- Moving plate of a vertical focus slide; it carries an instrument of up to 15 kg.
- Datum: the plate's centre, y across, z up.
- Behind it are two crossed-roller ways, 250 mm long, with their outer sides 284 mm apart. Each has five M6 threads at y = ±135, 50 mm apart. The rollers must be preloaded from here.
- The fixed ways' screws, six to a way at y = ±118 and 50 mm apart, must be reachable with a key through the plate. The slide travels 75 mm.
- The screw's nut block bolts on with M6 at y = ±32, z = -19.5 ± 16.
- The ball screw behind needs greasing twice a year without dismantling.
- In front, the instrument uses M6 holes on a 25 mm grid.
- Clean room; 24 plates a year.

Preloading the ways shapes the back. I leave a 13 mm lip down each side and make the channel between them 0.2 mm wider than the ways. Three M5 set screws through one lip push that way inward and load the rollers.

The plate is milled from 6061-T6, 310 x 255 mm and 24 mm thick. That leaves 15 mm under the M6 heads, which are sunk 9 mm so the instrument lies flat. Ten 9 mm holes let a key reach the fixed ways' twelve screws: five of each way at one height of the slide, and the sixth with the slide 50 mm higher.

Two windows, 106 x 49 and 84 x 28 mm, open the way to the ball screw for greasing. Their covers lie in pockets below the front face. The 2 mm cover and the 3 mm heads of its M3 screws would fill a depth of 5 mm, and after lapping the heads would hold the instrument off. So the pockets are 5.5 mm deep, which leaves 0.5 mm for lapping.

An instrument that lies over both covers would have to come off for greasing. So there are no holes above the upper cover: the instrument is held on two rows, at z = -12.5 and -112.5 mm, and must stay below z = 12 mm. That leaves it the lower 139 mm of the plate, and the upper cover is free. Behind that cover lies the screw just above its nut, which picks up the grease as the slide rises.

Six M6 holes, spaced by multiples of 25 mm, take the instrument. Two strips of the front are relieved by 0.5 mm, so that less of it needs lapping than the whole face. But the two holes at y = ±75 lie in these strips, and their screws would bend the instrument into the 0.5 mm gap. So a round land of 20 mm is left about each, and lapped with the three lands beside the strips. The part is left bare.

CAD program (CadQuery, mm):

```python
"""Focus table."""

import cadquery as cq

def both(*sizes, about=0):
    return sorted(about + side * size for size in sizes for side in (-1, 1))


def row(pitch, count, about=0):
    return [about + pitch * (k - (count - 1) / 2) for k in range(count)]


def grid(us, vs):
    return [(u, v) for u in us for v in vs]


def around(centres, pattern):
    return [(a + u, b + v) for a, b in centres for u, v in pattern]


PITCH = {3: 0.5, 4: 0.7, 5: 0.8, 6: 1, 8: 1.25, 10: 1.5, 12: 1.75, 16: 2, 20: 2.5}
CLEARANCE = {3: 3.4, 4: 4.5, 5: 5.5, 6: 6.6, 8: 9, 10: 11, 12: 13.5, 16: 17.5}
COUNTERBORE = {3: 6.5, 4: 8, 5: 10, 6: 11, 8: 15, 12: 20, 16: 26}
BODY_W = 252
WAY = 15
WAY_GAP = 1
WAY_PITCH = 50
TABLE_LIP = 13
GIB_PLAY = 0.2
GIB_SCREWS, WAY_SPAN = grid([-(WAY + WAY_GAP) / 2], row(2 * WAY_PITCH, 3)), BODY_W + 2 * (WAY + WAY_GAP)
FIXED_WAY_SCREWS, MOVING_WAY_SCREWS = grid([-8], row(WAY_PITCH, 6)), grid([9], row(WAY_PITCH, 5))
FOCUS_TABLE = (24, 310, 255)
FOCUS_TABLE_Z = -62.5
FOCUS_HOLES = grid(row(125, 3), [-112.5]) + grid(row(75, 3), [-12.5])  # M6 table grid; none above the upper cover, which stays free for greasing
FOCUS_POCKETS = grid(both(80), [22, -44])
UPPER_COVER, UPPER_COVER_Z, UPPER_COVER_SCREWS = (136, 63), 44, grid(both(62), both(20))
LOWER_COVER, LOWER_COVER_Z, LOWER_COVER_SCREWS, COVER_T = (114, 42), -68, grid(both(51), [0]), 2
COVERS, COVER_SINK = ((UPPER_COVER, UPPER_COVER_Z, UPPER_COVER_SCREWS), (LOWER_COVER, LOWER_COVER_Z, LOWER_COVER_SCREWS)), COVER_T + 3.5  # 0.5 over the heads
TABLE_RELIEF, RELIEVED_STRIPS = 0.5, [(-103, -48), (48, 103)]  # between the lapped lands
HOLE_LAND_D = 20  # lapped too, about each instrument hole in the strips
NUT_BLOCK_Z = -82
NUT_BLOCK_SCREWS = grid(both(32), both(16))

TABLE_WAY_SCREWS = [(side * (BODY_W / 2 + y), z) for side in (-1, 1) for y, z in MOVING_WAY_SCREWS]
KEY_HOLES, KEY_HOLE_D = grid(both(BODY_W / 2 + FIXED_WAY_SCREWS[0][0]), row(WAY_PITCH, 5)), 9  # a key reaches the fixed ways' screws through them
TABLE_NUT_SCREWS = around([(0, NUT_BLOCK_Z - FOCUS_TABLE_Z)], NUT_BLOCK_SCREWS)

thickness, width, height = FOCUS_TABLE


def front(x):
    """A workplane that looks along +x, with y and z as its coordinates."""
    return cq.Workplane("YZ", origin=(x, 0, 0))


def pocket(places, wide, high, radius, depth):
    """Round-cornered pockets, sunk from the front of the table."""
    return front(thickness - depth).pushPoints(places).rect(wide, high).extrude(depth).edges("|X").fillet(radius)


def tap(part, level, places, m, depth):
    """Blind tapped holes, drilled three pitches deeper than the thread."""
    return (
        part.copyWorkplane(front(level))
        .pushPoints(places)
        .cboreHole(round(m - PITCH[m], 1), m, depth, depth + 3 * PITCH[m])
    )


part = cq.Workplane("XY").box(thickness + TABLE_LIP, width, height, centered=(False, True, True)).translate((-TABLE_LIP, 0, 0))
part = part.cut(
    cq.Workplane("XY")
    .box(TABLE_LIP, WAY_SPAN + GIB_PLAY, height, centered=(False, False, True))
    .translate((-TABLE_LIP, -WAY_SPAN / 2, 0))
)
part = part.cut(
    cq.Workplane("ZX", origin=(0, width / 2, 0))
    .pushPoints([(z, x) for x, z in GIB_SCREWS])
    .circle(5 / 2)
    .extrude(-(width - WAY_SPAN) / 2)
)
hole_lands = front(thickness - TABLE_RELIEF).pushPoints(FOCUS_HOLES).circle(HOLE_LAND_D / 2).extrude(TABLE_RELIEF)
for low, high in RELIEVED_STRIPS:
    part = part.cut(
        cq.Workplane("XY")
        .box(TABLE_RELIEF, high - low, height, centered=(False, False, True))
        .translate((thickness - TABLE_RELIEF, low, 0))
        .cut(hole_lands)
    )

# behind the covers lie windows for greasing
for (wide, high), z, _ in COVERS:
    part = part.cut(pocket([(0, z)], wide + 0.4, high + 0.4, 3.2, COVER_SINK))
    part = part.cut(pocket([(0, z)], wide - 30, high - 14, 7, thickness))
part = part.cut(pocket(FOCUS_POCKETS, 16, 22, 3.2, 10))

for _, z, screws in COVERS:
    part = tap(part, thickness - COVER_SINK, around([(0, z)], screws), 3, 8)
part = (
    part.copyWorkplane(front(thickness))
    .pushPoints(TABLE_WAY_SCREWS + TABLE_NUT_SCREWS)
    .cboreHole(CLEARANCE[6], COUNTERBORE[6], 9, thickness)
    .pushPoints(KEY_HOLES)
    .hole(KEY_HOLE_D, thickness)
)
part = tap(part, thickness, FOCUS_HOLES, 6, 12)

result = part
```
